Job: keep the copper of a motor coil off the steel along one side of a stator tooth. Positions are given as radius along the tooth and distance from the tooth's middle.

- Steel: pole shoe at radius 16.1 mm, its edge 4.3 mm from the middle; tooth flank at 2.8 mm; yoke at radius 21.5 mm, flat out to 5.8 mm and then turning inward. Inner corners have 0.8 mm radius.
- Stack: 44 mm long. An end cap with a flank flush with the tooth sits on each end.
- Coil: five rows of wire, 0.87 mm over the enamel, must fit between shoe and yoke.
- The next tooth's share begins at a plane 20° from the tooth's middle line.
- 48 V, class F heat (155 °C).
- Both sides of the tooth; 180,000 a year.

The section is constant and thin, so it is an extruded PPSU channel cut to length; PPSU stands class F heat.

The wire rows settle the wall. Shoe and yoke are 5.4 mm apart and five rows take 4.35 mm, which leaves 0.52 mm for each wall. The liner is 0.5 mm thick all round, and its outside follows the steel's 0.8 mm corners.

One leg runs along the shoe to 5.2 mm from the tooth's middle, 0.9 mm past the steel edge, so that no wire sees that edge. The other follows the yoke round its bend to 7 mm. Both stop short of the neighbour's plane.

At 46 mm it stands 1 mm beyond each end of the stack, beside the end caps, and covers the steel's end corners. The ends are alike, so the same piece turned over fits the tooth's other side.

CAD program (build123d, mm):

```python
"""Slot liner."""

import math
from build123d import *

TEETH = 9
SHEET = 0.5
SHEETS = 88
STACK_L = SHEETS * SHEET
TOOTH_W = 5.6
SLOT_IN = 16.1  # back of the pole shoe, from the axis
SLOT_OUT = 21.5  # face of the yoke, from the axis
SLOT_BACK = 22.2  # the same, along the joint between two teeth
SLOT_R = 0.8
LINER_T = 0.5  # the insulators' slot walls are too thin to mould, and are cut from a profile
LINER_PROUD = 1  # beyond each end of the stack
LINER_LEGS = (5.2, 7)  # reach from the middle of the tooth, at the shoe and at the yoke


def tan(degrees):
    return math.tan(math.radians(degrees))


def polar(radius, angle):
    return radius * math.cos(math.radians(angle)), radius * math.sin(math.radians(angle))


HALF_PITCH = 180 / TEETH


def slot(inset=0):
    """The room for the winding on the tooth's +y side. Its back turns square to the joint, which keeps the yoke 2.7 thick."""
    shoe, back, flank, far = SLOT_IN + inset, SLOT_OUT - inset, TOOTH_W / 2 + inset, 2 * TOOTH_W
    x, y = polar(SLOT_BACK - inset, HALF_PITCH)
    with BuildSketch() as room:
        Polygon((shoe, flank), (back, flank), (back, y - (back - x) / tan(HALF_PITCH)), (x - (far - y) * tan(HALF_PITCH), far), (shoe, far), align=None)
        fillet(room.vertices().sort_by(Axis.Y)[:3], SLOT_R - inset)
    return room.sketch


def liner_section():
    with BuildSketch() as section:
        add(slot())
        add(slot(LINER_T), mode=Mode.SUBTRACT)
        for x, leg in zip((SLOT_IN, SLOT_OUT), LINER_LEGS):
            with Locations((x, leg)):
                Rectangle(SLOT_OUT - SLOT_IN, 10, align=(Align.CENTER, Align.MIN), mode=Mode.SUBTRACT)
    return section.sketch


with BuildPart() as liner:
    extrude(liner_section(), STACK_L / 2 + LINER_PROUD, both=True)

result = liner.part
```
